Terminal bolts of a 400 V switch are live, and each needs a cover against a stray finger or tool. Fitters take it off by hand to tighten the bolt, then push it back on.

Heights are from the face of a 20 mm washer, on which the cover stands. The bolt's round head is 16 mm across and 6.9 mm high. With one conductor a packing, 15 mm across and 5 mm high, lies under the head, whose top is then at 11.9 mm. With two conductors the packing is left out and the head starts at 0. The same cover must hold in both cases.

It is put on and taken off through an opening 26 mm wide, a slot in a front whose face is 32 to 46 mm from the washer's, depending on terminal and conductors. The slot's round end is 12 mm from the bolt's axis; its other end is open. Cabinet air is -25 to 70 °C. There are twelve in a switch, so 36,000 a year.

The head can sit at two heights, so the cap has to grip it at either. Six ribs run up nearly the whole bore. They stand 0.5 mm inside the head's 8 mm radius at their top and 0.4 mm at a height of 2.5 mm. The usual tolerance, h13, lets the head be 15.73 mm across. Ribs that stood in only 0.15 mm and 0.05 mm would then miss it by 0.05 mm all round at the lower height, and the cap could fall off. These still reach 0.26 mm or more into it. Toward the mouth they slope back as a lead-in. The packing is only 15 mm across and passes between them.

I mould the cap in silicone rubber V0, 70 Shore A: it springs back from being squeezed again and again, also on a hot terminal, and is flame-retardant beside a live joint. 1 mm of it withstands over 10 kV. In a hard plastic such as PA6 the wall, held by roof and skirt, would hardly bend. A large head would crush the ribs for good, and they might not hold it at the other height.

Round the largest head the rubber stretches by up to 6%. At a modulus of 5.5 MPa, a 1 mm wall then presses with 0.04 MPa on some 300 mm² of the head, or 12 N in all, and a pull of about that size takes the cap off. The caps are post-cured, so that hardly any silicone vapour reaches the switch's contacts.

The bore is 12.9 mm deep at its middle and slopes to 12 mm at the wall. The higher head's rounded edge clears that slope by about 0.3 mm, so the cap always reaches the washer. Walls are about 1 mm thick and the domed roof 1.5 mm at its middle, for a height of 14.4 mm to the top of the dome.

At the foot a skirt 22.4 mm across covers the 20 mm washer. It stands out 2 mm from the body and passes the 26 mm opening with 1.8 mm on each side and 0.8 mm at the round end.

Fingers can't pull the cap off by that skirt: the opening leaves them only 3.8 mm on each side of the body, and the skirt's underside lies on the washer. So the dome has a fin to pinch, 2 mm thick and 12 mm wide, 6 mm off the axis and reaching 26 mm from the washer. That is still 6 mm or more behind the front's face. With the fin turned toward the slot's open end, a fingertip has 17 mm between it and the round end.

CAD program (build123d, mm):

```python
"""Bolt cap. The rubber dome on a terminal bolt; it pulls off by its fin for the key."""

from build123d import *

EDGE_R = 0.5
CAP_DIA = 18.4
CAP_H = 14.4
CAP_SKIRT = (22.4, 1.5)
CAP_CRUSH = 0.5  # how far the ribs reach into the largest head
CAP_FIN, CAP_FIN_TOP = [(-6, 5), (6, 5), (6, 7), (-6, 7)], 26  # its corners; y runs toward the slot's open end
ADD, CUT = Mode.ADD, Mode.SUBTRACT


def outline(*corners):
    """A polygon; a third number rounds its corner."""
    area = sum(a[0] * b[1] - a[1] * b[0] for a, b in zip(corners, corners[1:] + corners[:1]))
    with BuildSketch() as sketch:
        Polygon(*[c[:2] for c in (corners if area > 0 else corners[::-1])], align=None)
        for u, v, r in (c for c in corners if len(c) == 3):
            fillet(sketch.vertices().sort_by_distance((u, v, 0))[0], r)
    return sketch.sketch


def turned(*corners, mode=ADD):
    """Revolves the corners (r, z) about z."""
    revolve((Plane.XZ * outline(*corners)).faces(), Axis.Z, mode=mode)


def closed(profile, r=0):
    """A profile (r, z) with its ends led to the axis, or to a bore."""
    return [(r, profile[0][1]), *profile, (r, profile[-1][1])]


r, skirt, rim = CAP_DIA / 2, CAP_SKIRT[0] / 2, CAP_H - 1.5
with BuildPart() as cap:
    with BuildSketch(Plane.XZ):
        with BuildLine():
            Polyline((0, CAP_H), (0, 0), (r, 0), (r - 0.15, rim))
            RadiusArc((r - 0.15, rim), (0, CAP_H), -28.1)
        make_face()
    revolve(axis=Axis.Z)
    fillet(cap.edges().filter_by(GeomType.CIRCLE).filter_by_position(Axis.Z, rim - 0.1, rim + 0.1), 0.8)
    turned(*closed([(skirt, 0), (skirt - 0.1, CAP_SKIRT[1], EDGE_R), (r - 1, CAP_SKIRT[1] + 1)]))
    # fin to pinch; it starts inside the roof, before the bore is cut
    fin = outline(*[(*corner, 0.8) for corner in CAP_FIN])
    add(Solid.extrude(fin.face().moved(Pos(0, 0, rim - 1)), (0, 0, CAP_FIN_TOP - rim + 1)))
    turned((0, 0), (8.2, 0), (8.05, rim - 0.9, 0.5), (3, CAP_H - 1.5), (0, CAP_H - 1.5), mode=CUT)
    # six ribs that grip the bolt's head
    rib = Plane.XZ * outline((8.4, 0.5), (8 - CAP_CRUSH + 0.1, 2.5), (8 - CAP_CRUSH, rim - 0.4), (8.4, rim - 0.4))
    with PolarLocations(0, 6):
        add(Solid.extrude(rib.face().moved(Pos(0, -0.5)), (0, 1, 0)))

result = cap.part
```
